The upper boom of a model excavator is hollow and split along its middle plane. Design the left half. Datum: the boom joint; u towards the dipper, v up, widths from the split; mm.

- Joint (0, 0): a 5 mm bush, 15 long across both halves, inside a fork 15.6 wide.
- Dipper pivot (143, 0): straddles a link 13 wide; a 3 mm pin, 20 long across both halves, is held here.
- Fold ram (36, −15): 8 mm ball eye centred 16.5 out, on a 3 mm axle; 100 N.
- Dipper ram (11.5, 20.5): 8 mm ball eye on the middle plane, 2.95 mm pin with its head and clip 15 apart; 100 N.
- Right half: two 2 × 8 dowels.

Four 1.4 mm leads must pass through the boom, entering and leaving on the left. The dipper swings from 30° to 140° below the boom's line. Outdoors, sand; ten a year.

All main loads lie in the plane of the boom. I print the half in PETG on its split face, so the layers run along the boom and bending doesn't pull them apart. Pin and bush seats are reamed.

The half is 7.5 mm wide, which fits the fork with 0.3 mm play. A cavity 5.5 mm deep leaves a 2 mm side wall and a duct for the leads. They pass through two rounded windows, 13 × 8 mm, at u 24 and u 93.

The nose widens to 10 mm and is cut back to 6.8, giving a 3.2 mm cheek beside the dipper. The dipper ram's eye gets half of an 8.6 mm slot, also with a 3.2 mm cheek. At the fold ram a 9 mm boss rises to 12.2 mm from the split, so the eye sits 0.3 mm from it and the axle is held close to the load.

The dowels are 53 mm apart, one in its own boss inside the cavity, the other in the solid plastic just behind the nose.

The model, in FreeCAD:

```python
"""Upper boom left."""

import FreeCAD as App
import Part
from FreeCAD import Vector

PIN = 3                                   # bore for the dipper ram's 2.95 mm pin
PIN_SEAT = 2.97                           # reamed, grips a pin
SIDE_PLAY = 0.3
BUSH_D = 5
DOWEL_SEAT = 2.03
DOWEL_HOLE = 5.5
WALL = 2
CLEVIS_SLOT = 8.6
FOOT_HALF = 13.5
UPPER_L = 143
UPPER_HALF = 7.5
NOSE_HALF = 10
FOLD_EYE, DIPPER_BASE, UPPER_DOWELS = (36, -15), (11.5, 20.5), [(54, -14), (106, -6)]
UPPER_SIDE = [(-7.5, 5.5), (7.5, 23.5), (16, 22.5), (22, 8, 7), (110, 6), (143, 6), (143, -7), (118, -10), (54, -25, 14), (11, -11), (-3, -8.7)]
FOLD_Y = 16.5
DIPPER_HALF = 6.5


def plate(points, z0, z1):
    """A plate through (x, y) corners; a third number rounds that corner."""
    corners = [Vector(p[0], p[1], z0) for p in points]
    shape = Part.Face(Part.makePolygon(corners + corners[:1])).extrude(Vector(0, 0, z1 - z0))
    for x, y, *radius in points:
        if radius:
            middle = Vector(x, y, (z0 + z1) / 2)
            edges = [e for e in shape.Edges if e.CenterOfMass.distanceToPoint(middle) < 0.01]
            shape = shape.makeFillet(radius[0], edges)
    return shape


def posts(points, d, z0, z1):
    """Upright bosses or holes."""
    return [Part.makeCylinder(d / 2, z1 - z0, Vector(x, y, z0)) for x, y in points]


def half_width(points):
    """What lies inside the link's plan, given as (u, half width)."""
    corners = [(points[0][0], 0), *points, (points[-1][0], 0)]
    corners = [Vector(x, -60, z) for x, z in corners]
    return Part.Face(Part.makePolygon(corners + corners[:1])).extrude(Vector(0, 120, 0))


def dowel_holes(points):
    return posts(points, DOWEL_SEAT, 0, DOWEL_HOLE)


def upper_boom_half():
    boom = plate(UPPER_SIDE, 0, NOSE_HALF)
    boom = boom.fuse(
        posts([(0, 0)], 19, 0, NOSE_HALF)
        + posts([DIPPER_BASE], 10.2, 0, NOSE_HALF)
        + posts([(UPPER_L, -0.5)], 13.2, 0, NOSE_HALF)
    ).removeSplitter()
    boom = boom.common(half_width([(-15, UPPER_HALF), (109, UPPER_HALF), (111.5, NOSE_HALF), (160, NOSE_HALF)]))
    boom = boom.cut([
        plate([(-6, 9), (40, 9), (40, 30), (-6, 30)], 0, CLEVIS_SLOT / 2),
        plate([(129, 9), (115, -14), (160, -14), (160, 9)], 0, DIPPER_HALF + SIDE_PLAY),
        plate([(12, 5.5), (102, 4), (102, -11.5), (54, -22), (12, -9)], 0, UPPER_HALF - WALL),
    ])
    boom = boom.fuse(
        posts([FOLD_EYE], 9, 0, FOLD_Y - CLEVIS_SLOT / 2)
        + posts(UPPER_DOWELS[:1], 6, 0, UPPER_HALF - 1)
    ).removeSplitter()
    boom = boom.cut(
        posts([(0, 0)], BUSH_D, 0, NOSE_HALF)
        + posts([(UPPER_L, 0), FOLD_EYE], PIN_SEAT, 0, FOLD_Y)
        + posts([DIPPER_BASE], PIN, 0, NOSE_HALF)
        + dowel_holes(UPPER_DOWELS)
    )
    return boom.removeSplitter()


half = upper_boom_half()
windows = [(24, -0.5, 13, 8), (93, -3.5, 13, 8)]

left = half.mirror(Vector(0, 0, 0), Vector(0, 0, 1))
for u, v, length, width in windows:
    window = Part.makeBox(length, width, FOOT_HALF, Vector(u - length / 2, v - width / 2, -FOOT_HALF))
    window = window.makeFillet(2, [e for e in window.Edges if e.BoundBox.ZLength > 1])
    left = left.cut(window)

result = left.removeSplitter()
Part.show(result)
```
